Inside a robot's base, a bundle of nine cables and three air tubes must be guided straight up into a Ø40 way in the roof, and this part holds it there when the rear panel is drawn back with its leads on; allow 50 N of tug. From the column's flat rear face as datum, the way's axis is 45 mm behind and the rear panel's inside 86 mm behind; the face has two M4 threads 40 mm apart, 49 mm below the roof, and the box is 132 mm wide inside. The bundle runs in a rubber grommet with a 2 mm groove that snaps into a 42 mm hole, and 200 anchors are needed a year.

The part has to hang on the column, not on the panel, so that the panel comes off without it. That makes it a plain angle: a 28 mm leg screwed to the column and a 76 mm shelf above it. One bend in 2 mm steel sheet does it, laser-cut and zinc plated, and 2 mm is what the grommet's groove takes.

The 42 mm hole sits 45 mm out, right under the way in the roof. The shelf is 64 mm wide and ends 10 mm beyond the hole, which leaves 10 mm to the rear panel. The shelf's top is 30 mm under the roof, room for the bundle to straighten.

A 50 N tug at 45 mm bends the sheet at the corner with 2,250 N mm, or 53 MPa over the 64 mm width, well inside what mild sheet bears.

CAD program (CadQuery, mm):

```python
"""Cable anchor. Guides the bundle under the way in the roof. Its foot is screwed to the column, so the rear panel comes off without it.
The column's rear face is z = 0 and the shelf runs back from it along -z; x points up in the robot, with the shelf's top at x = 0."""

import cadquery as cq

BAND_R = 131
PANEL_T = 2
CONDUIT_X = 176
ANCHOR_W = 64
ANCHOR_LEG = 28
ANCHOR_REACH = 76
GROMMET_D = 42
CLEAR = {3: 3.4, 4: 4.5, 5: 5.5, 6: 6.6, 8: 9}

ANCHOR_SCREWS = [(9 - ANCHOR_LEG, y) for y in (-20, 20)]


def angle_section(u, v, t):
    """A bend of one thickness' radius, its outside corner at the origin and its legs along -x and -z (lengths u and v)."""
    return (
        cq.Workplane("XZ")
        .moveTo(-u, 0)
        .lineTo(-2 * t, 0)
        .tangentArcPoint((0, -2 * t), relative=False)
        .lineTo(0, -v)
        .lineTo(-t, -v)
        .lineTo(-t, -2 * t)
        .tangentArcPoint((-2 * t, -t), relative=False)
        .lineTo(-u, -t)
        .close()
    )


result = (
    angle_section(ANCHOR_LEG, ANCHOR_REACH, PANEL_T)
    .extrude(ANCHOR_W / 2, both=True)
    .copyWorkplane(cq.Workplane("XY"))
    .pushPoints(ANCHOR_SCREWS)
    .hole(CLEAR[4], PANEL_T)
    .copyWorkplane(cq.Workplane("YZ"))
    .pushPoints([(0, BAND_R - CONDUIT_X)])
    .hole(GROMMET_D, PANEL_T)
)
```
